Two of these run lengthwise under the deck of a 25 t transfer cart; we need 40 a year. Take the girder's mid-length as datum. It is carried at ±2,000 mm, and in the worst case one girder takes 186 kN at the middle. At each end a 25 mm seat plate carries it, welded to its outer side from 1,566 to 2,434 mm from the datum, with the plate's top 64 mm below the girder's.

Its top lies 645 mm above the floor, and hoses need everything below 230 mm. Across the cart it may occupy the space from 200 to 370 mm off the centreline. Transverse plates are welded to it at ±520, ±1,560 and ±2,440 mm.

Cable bands 37 mm high and 10 wide, and a hose at ±2,000 mm, cross it horizontally, each in a rubber sleeve with a 2 mm wall. Their centres are 40.5 mm below the top, at -2,210, -2,140, -2,070, -2,000, 1,790, 1,860, 1,930 and 2,000 mm; those at -2,140 and -2,070 are spare. It works indoors and is painted.

The load gives 186 kN x 4 m / 4 = 186 kNm at mid-span. A 400 x 150 x 10 box section in S355 has a section modulus of about 980 cm³, so it sees 190 MPa. It fits the 415 mm of height and 170 of width available, and being closed it also resists twisting from loads off the centreline.

It is sawn to 4,940 mm, which leaves 30 mm beyond the centres of the outermost plates for welding.

Eight 44 mm holes go through both walls, cut with a core drill. With the sleeve in, 40 mm remains, and a 37 x 10 band measures 38.3 mm across its corners. The holes lie high in the section, but within 210 mm of the supports the moment is at most 20 kNm, so they cost little strength. The 26 mm of wall between neighbouring holes stays whole. But the holes reach down to 62.5 mm below the top, only 1.5 mm above the seat plates, which leaves no room for a fillet weld. So the weld along the top of each seat is left out under the holes, from -2,250 to -1,960 mm and from 1,750 to 2,040 mm, which keeps its ends 18 mm clear of them. The one underneath runs the full 868 mm. With a 5 mm throat, that one alone takes a support's 93 kN at 21 MPa. The cut ends are broken 0.3 mm by hand.

The model, in CadQuery:

```python
"""Main girder, drawn on its side: X runs along it from mid-length, Y up from half its height, Z across the cart."""

import cadquery as cq

DECK_Z = 660
DECK_T = 15
FRAME_Z = DECK_Z - DECK_T
BAY = 1040  # between the middle cross members
BOGIE_Y = 2000
CROSS_Y = (BAY / 2, 1.5 * BAY, 2 * BOGIE_Y - 1.5 * BAY)
GIRDER_W = 150
GIRDER_H = 400
GIRDER_T = 10
GIRDER_R = 20
GIRDER_L = 2 * CROSS_Y[2] + 60
GIRDER_LOW = FRAME_Z - GIRDER_H
DUCT_D, DUCT_Z, DUCT_Y, HOSE_DUCT_Y = 44, 604.5, (-210, -140, -70), 0  # ways through the girders for each band of cables and the hose, from each bogie's axis
EDGE_BREAK = 0.3  # on the sawn ends, dressed by hand
DUCTS = [end * BOGIE_Y + y for end in (-1, 1) for y in (*DUCT_Y, HOSE_DUCT_Y)]  # the weld along each seat's top is left out under them


def box_bar(length, width, height, wall, radius):
    bore = (
        cq.Workplane("XY")
        .box(length, width - 2 * wall, height - 2 * wall)
        .edges("|X")
        .fillet(radius - wall)
    )
    return cq.Workplane("XY").box(length, width, height).edges("|X").fillet(radius).cut(bore)


girder = (
    box_bar(GIRDER_L, GIRDER_H, GIRDER_W, GIRDER_T, GIRDER_R)
    .faces("|X")
    .edges()
    .chamfer(EDGE_BREAK)
    .faces(">Z")
    .workplane(origin=(0, 0, 0))
    .pushPoints([(x, DUCT_Z - GIRDER_LOW - GIRDER_H / 2) for x in DUCTS])
    .hole(DUCT_D)
)

result = girder
```
